Each lift motor of a small electric aircraft turns a wooden propeller directly. This shaft carries the spinning bell and the propeller in the motor's bearings. Heights run from the motor's mounting face, positive toward the propeller.

- Two angular contact bearings, 40 × 68 × 15 mm, at heights 3 to 18 and 34 to 49. An M40 × 1.5 locknut, 9 mm high, sets their preload from the inner end.
- The bell's crown rests at 63.5 and is 8.5 mm thick, with a 24.74 mm centre hole.
- The propeller starts at 73.5 and has a 25 mm centre hole.
- Six M8 screws and two 10 mm pins, on a 60 mm circle, come through both. The screws end at 52.9.
- A magnet holder plugs into the inner end: 24.9 mm diameter, 8 mm long. A sensor board lies at −18.
- Thrust of 2.2 kN in either direction, up to 2,800 rpm. Motor torque passes straight from bell to propeller.
- 200 a year; rain reaches the motor.

Torque bypasses the shaft, so it has to locate, clamp and carry thrust. I turn it from 42CrMo4, because the M8 threads are only 8.5 mm long and the journal must keep its bearing fit.

Journal and thread are cut in one chucking, so the nut pulls square. The journal is 40.015 mm, and a 48 mm shoulder at height 49 stops the outer bearing. A 37.7 mm relief lets the thread run out.

The flange is 82 mm across and 8.5 mm thick, with six threads and two 9.98 mm holes that grip the pins. Above it a 24.7 mm spigot centres the bell closely and leaves the wood 0.3 mm of play. It reaches 19.5 mm into the propeller.

A 25 mm bore takes the magnet holder and saves mass, and narrows to 19 mm through flange and spigot. At the relief, 2,200 N over 625 mm² is 3.5 MPa. The outer 3 mm stay closed against rain.

The model, in CadQuery:

```python
"""Motor shaft. Its self-locking nut sets the bearings' preload."""

import cadquery as cq

DOWEL_GRIP = 0.02
BELL_CEILING = 63.5
JOURNAL = 40
RACE_W = 15
RACE_LOW = 3
RACE_HIGH = 34
JOURNAL_GRIP = 0.015
RACE_TOP = RACE_HIGH + RACE_W
SHAFT_END, SHAFT_BORE, SHAFT_FLOOR, SPIGOT_BORE, SPIGOT_FLOOR = -8, 25, 55, 19, 90
FLANGE_D, FLANGE_LOW, SPIGOT_D, SPIGOT_PLAY, SPIGOT_TOP = 82, 55, 25, 0.3, 93  # the propeller's bolts end 4 over the bearing, which leaves room for the wood to shrink
PROP_PCD = 60
DRIVE_PIN = 10

SPIGOT_R = (SPIGOT_D - SPIGOT_PLAY) / 2
SHAFT_RELIEF = (RACE_LOW - 1.5, RACE_LOW + 1.5, JOURNAL - 2.3)  # from, to, diameter: the run-out of the M40 x 1.5 thread
JOURNAL_R = (JOURNAL + JOURNAL_GRIP) / 2
SHAFT = [
    (0, SHAFT_END),
    (JOURNAL / 2, SHAFT_END),
    (JOURNAL / 2, SHAFT_RELIEF[0]),
    (SHAFT_RELIEF[2] / 2, SHAFT_RELIEF[0]),
    (SHAFT_RELIEF[2] / 2, SHAFT_RELIEF[1]),
    (JOURNAL_R, SHAFT_RELIEF[1]),
    (JOURNAL_R, RACE_TOP),
    (JOURNAL / 2 + 4, RACE_TOP),
    (JOURNAL / 2 + 4, FLANGE_LOW),
    (FLANGE_D / 2, FLANGE_LOW),
    (FLANGE_D / 2, BELL_CEILING),
    (SPIGOT_R, BELL_CEILING),
    (SPIGOT_R, SPIGOT_TOP),
    (0, SPIGOT_TOP),
]

shaft = (
    cq.Workplane("XZ")
    .polyline(SHAFT)
    .close()
    .revolve(360, (0, 0), (0, 1))
    .faces("<Z")
    .edges("%CIRCLE")
    .chamfer(1.2)
    .faces(">Z")
    .edges("%CIRCLE")
    .chamfer(1)
    .edges("%CIRCLE")
    .edges(cq.selectors.RadiusNthSelector(-1))
    .chamfer(0.5)
)

shaft = (
    shaft.faces("<Z")
    .workplane(origin=(0, 0, SHAFT_END))
    .hole(SHAFT_BORE, SHAFT_FLOOR - SHAFT_END)
    .faces("<Z")
    .workplane(origin=(0, 0, SHAFT_END))
    .hole(SPIGOT_BORE, SPIGOT_FLOOR - SHAFT_END)
)

flange_top = cq.Workplane("XY", origin=(0, 0, BELL_CEILING))
result = (
    shaft.copyWorkplane(flange_top)
    .polarArray(PROP_PCD / 2, 0, 360, 6)
    .hole(8, BELL_CEILING - FLANGE_LOW)
    .copyWorkplane(flange_top)
    .polarArray(PROP_PCD / 2, 90, 360, 2)
    .hole(DRIVE_PIN - DOWEL_GRIP, BELL_CEILING - FLANGE_LOW)
)
```
